The turning head of a wafer-handling robot needs a part that stands on its floor and carries, 75 mm higher, the plate with both arms and their motors; we build 200 a year. Heights run from the seat on the floor and angles from the front: the floor centres the part on a 217.96 mm spigot 1 mm high, the plate in a 234.08 mm recess 2 mm deep, and each has eight holes on a 226 mm circle, the first at 22.5°, for M3 below and M4 above. A stop lug's neck, 24 mm wide, passes out at the front between heights 1 and 7 mm; inside hang two 80 mm motor flanges, 66 mm either side of the axis, with plugs to be reached by hand 30 mm ahead of it and 12 mm up, and a crash into the turn's end stop sends about 300 N m through the part.

This is a short ring between two plates, so it is turned from 6061 tube. One chucking cuts bore, outside and first end, and it is then parted off, so the floor's spigot and the plate's recess share one axis.

- Bore 218 mm: the motor flanges reach 66 + 40 = 106 mm from the axis, which leaves 3 mm.
- Wall 8 mm: an M4 thread in its middle keeps 2 mm of metal on either side.
- Four windows, 72 × 60 mm, stand on the diagonals. Fingers reach the motor plugs through the front two.
- The screws sit beside the windows. Above and below a window only 7.5 mm is left, too little for threads 10 mm deep.
- Strength: 300 N m / 0.113 m = 2.7 kN, carried by four pillars about 100 mm wide. 2,700 / (4 × 100 × 8) is about 1 MPa, so the windows cost nothing that matters.
- A notch at the front, 26 mm wide and 8 mm high, clears the lug's neck by 1 mm at the sides and above.

The model, in FreeCAD:

```python
"""Drum.

z = 0 is the seat on the floor. The part is drawn turned by 45°: its front, with the notch, lies midway between -x and -y, and the windows lie on x and y.
"""

import math
import FreeCAD as App
import Part
from FreeCAD import Vector

PITCH = {2: 0.4, 2.5: 0.45, 3: 0.5, 4: 0.7, 5: 0.8, 6: 1, 10: 1}
DRUM_FLOOR_Z, DRUM_FLOOR_T, DRUM_D, DRUM_BORE, DRUM_WINDOW, DRUM_TURN = 440, 8, 234, 218, (72, 60), 45
DRUM_Z, DRUM_PCD = DRUM_FLOOR_Z + DRUM_FLOOR_T, (DRUM_D + DRUM_BORE) / 2
STOP_LUG_T = 6
STOP_NECK_W = 24
STOP_GAP = 1
REGISTER = 1
DRUM_NOTCH_H = REGISTER + STOP_LUG_T + STOP_GAP
TURRET_TOP = 538
TURRET_T = 16
TURRET_Z = TURRET_TOP - TURRET_T
DRUM_H = TURRET_Z - DRUM_Z + REGISTER
ORIGIN = Vector(0, 0, 0)
EAST = Vector(1, 0, 0)
UP = Vector(0, 0, 1)
DOWN = Vector(0, 0, -1)


def polar(radius, angle):
    return radius * math.cos(math.radians(angle)), radius * math.sin(math.radians(angle))


def bolt_circle(pcd, count, start=0):
    return [polar(pcd / 2, start + k * 360 / count) for k in range(count)]


def seat(point, way):
    """A place on a face, with its z pointing out of the metal."""
    return App.Placement(Vector(*point), App.Rotation(UP, way))


def on(points, z, way=UP):
    return [seat((x, y, z), way) for x, y in points]


DRUM_HOLES = bolt_circle(DRUM_PCD, 8, 22.5)


def rounded(size, radius, height, centre=(0, 0)):
    """A block standing on z = 0, with its upright edges rounded."""
    corner = Vector(centre[0] - size[0] / 2, centre[1] - size[1] / 2, 0)
    block = Part.makeBox(size[0], size[1], height, corner)
    upright = [e for e in block.Edges if abs(e.CenterOfMass.z - height / 2) < 1e-6]
    return block.makeFillet(radius, upright)


def tap(seats, thread, depth, run_out=3):
    """A blind thread, with its core hole so many pitches deeper."""
    core = thread - PITCH[thread]
    core_depth = depth + run_out * PITCH[thread]
    point = 0.3 * core
    hole = Part.makeCylinder(thread / 2, depth, Vector(0, 0, -depth)).multiFuse([
        Part.makeCylinder(core / 2, core_depth - depth, Vector(0, 0, -core_depth)),
        Part.makeCone(0, core / 2, point, Vector(0, 0, -core_depth - point)),
    ])
    return [hole.transformed(place.toMatrix()) for place in seats]


def drum_window():
    """The cutter for two facing windows, lying along y."""
    window = rounded(DRUM_WINDOW, 12, 2 * DRUM_D, (0, DRUM_H / 2))
    return window.rotated(ORIGIN, EAST, 90).translated(Vector(0, DRUM_D, 0))


def drum_notch():
    notch = rounded((STOP_NECK_W + 2 * STOP_GAP, 30), 6, DRUM_NOTCH_H, (0, -DRUM_PCD / 2))
    return notch.rotated(ORIGIN, UP, -DRUM_TURN)


drum = Part.makeCylinder(DRUM_D / 2, DRUM_H)
drum = drum.cut(Part.makeCylinder(DRUM_BORE / 2, DRUM_H))
for angle in (0, 90):
    drum = drum.cut(drum_window().rotated(ORIGIN, UP, angle))
drum = drum.cut(drum_notch())
drum = drum.cut(tap(on(DRUM_HOLES, 0, DOWN), 3, 10))
drum = drum.cut(tap(on(DRUM_HOLES, DRUM_H), 4, 10))

result = drum.removeSplitter()
Part.show(result)
```
